This part carries the push of two air pistons, one at each end, to an 18 tooth pinion of module 2.5 and 20 degrees, and so turns an actuator's shaft.

It slides in a plain hard anodised bore, 41.3 mm across and 76.2 mm long, that is greased for life. The pinion's axis crosses 31.75 mm from the bore's axis, at mid-length. The pinion is already in place when this part goes in from the end. At mid-travel, with this part centred in the bore, one of the pinion's teeth must point straight at the bore's axis.

The pistons are 36 mm long and land on stops 226 mm apart; the travel between them must be 35.9 mm. Each piston is held by a bolt with a 5/16-18 UNC thread 12.7 mm long and a 9.5 mm shoulder that seats on the end face. A piston pushes with up to 9.6 kN, and the teeth see up to 7.1 kN. Quantity: 1,600 a year.

The length follows from the stops: 226 - 2 x 36 - 35.9 = 118.1 mm. A round bar suits a round bore, so the back of the bar is the bearing, 41.22 mm across with 0.08 mm of play, less 0.025 mm for the bore's coat.

I use 42CrMo4 bar already hardened and tempered. It is turned, tapped and centreless ground while still round; then the flat and the teeth are cut true to that surface. No heat treatment follows to bend it.

The flat lies 11.75 mm from the axis, which leaves teeth 33.9 mm wide at the tips. Fifteen gaps run from end to end, because the bar must wind in past the fitted pinion. They are 0.05 mm wide of nominal for backlash, and the eighth lies at mid-length to take the pinion's tooth at mid-travel.

Each end is tapped 15 mm deep with only a 0.15 mm countersink, so that the bolt's shoulder keeps a seat.

The part in build123d (millimetres):

```python
"""Rack. Along z, with its teeth toward +y."""

import math
from typing import NamedTuple
from build123d import *

INCH = 25.4


class Thread(NamedTuple):
    name: str
    d: float
    pitch: float
    drill: float
    taper: int = 0  # 1 in so many, on the diameter


BOLT_THREAD = Thread("5/16-18 UNC", 7.94, INCH / 18, 6.55)
DRILL_POINT = 140
SINK = 0.3  # lead-in at the mouth of a tapped hole
LEAD_IN = 0.5
SWING = 91.5  # the middle of 90 -0/+3 degrees
MODULE = 2.5
TEETH = 18
PRESSURE_ANGLE = 20
RACK_BACKLASH = 0.05
PITCH_R = MODULE * TEETH / 2
TOOTH_PITCH = math.pi * MODULE
TRAVEL_PER_DEGREE = math.radians(PITCH_R)
STROKE = SWING * TRAVEL_PER_DEGREE
RACK_SPACING = 2.5 * INCH
RACK_BORE = 41.3  # hard anodised and greased, it is the rack's bearing; the coat takes 0.025 of the play
CAP_X = 119  # inner face from the middle
SPIGOT_H = 6
STOP_X = CAP_X - SPIGOT_H
PISTON_L = 36
RACK_D = RACK_BORE - 0.08
RACK_L = 2 * (STOP_X - PISTON_L) - STROKE
RACK_PITCH_Y = RACK_SPACING / 2 - PITCH_R
RACK_GAPS = 15  # toothed from end to end, so that a rack winds in and out past the pinion
RACK_CHAMFER, RACK_TAP_DEPTH = 1, 15
RACK_SINK = 0.15  # leaves a seat for the bolt's shoulder
DOWN = (Align.CENTER, Align.CENTER, Align.MAX)


def point_length(d):
    return d / 2 / math.tan(math.radians(DRILL_POINT / 2))


def drill_depth(thread, depth):
    """Full-diameter depth of the tap drill under a blind thread."""
    return round(depth + 1.6 * thread.pitch, 1)


def drilled_hole(d, depth):
    """Cuts a blind hole with the drill's point at each current location."""
    Cylinder(d / 2, depth, align=DOWN, mode=Mode.SUBTRACT)
    with Locations((0, 0, -depth)):
        Cone(0, d / 2, point_length(d), align=DOWN, mode=Mode.SUBTRACT)


def lead_in(d, size=LEAD_IN):
    """Cuts a 45 degree mouth on a hole at each current location."""
    Cone(d / 2, d / 2 + size, size, align=DOWN, mode=Mode.SUBTRACT)


def tapped_hole(thread, depth, sink=SINK):
    """Cuts a countersunk blind thread at each current location."""
    Cylinder(thread.d / 2, depth, align=DOWN, mode=Mode.SUBTRACT)
    drilled_hole(thread.drill, drill_depth(thread, depth))
    lead_in(thread.d, sink)


tip_y, depth = RACK_PITCH_Y + MODULE, 2.25 * MODULE
mouth = TOOTH_PITCH / 2 + RACK_BACKLASH + 2 * MODULE * math.tan(math.radians(PRESSURE_ANGLE))
floor = mouth - 2 * depth * math.tan(math.radians(PRESSURE_ANGLE))
with BuildPart() as rack:
    Cylinder(RACK_D / 2, RACK_L)
    chamfer(rack.edges().filter_by(GeomType.CIRCLE), RACK_CHAMFER)
    split(bisect_by=Plane.ZX.offset(tip_y), keep=Keep.BOTTOM)
    with BuildSketch(Plane.YZ):
        with GridLocations(0, TOOTH_PITCH, 1, RACK_GAPS):
            Polygon((tip_y, -mouth / 2), (tip_y, mouth / 2), (tip_y - depth, floor / 2), (tip_y - depth, -floor / 2), align=None)
    extrude(amount=RACK_D / 2, both=True, mode=Mode.SUBTRACT)
    with Locations(Plane.XY.offset(RACK_L / 2), (-Plane.XY).offset(RACK_L / 2)):
        tapped_hole(BOLT_THREAD, RACK_TAP_DEPTH, RACK_SINK)

result = rack.part
```
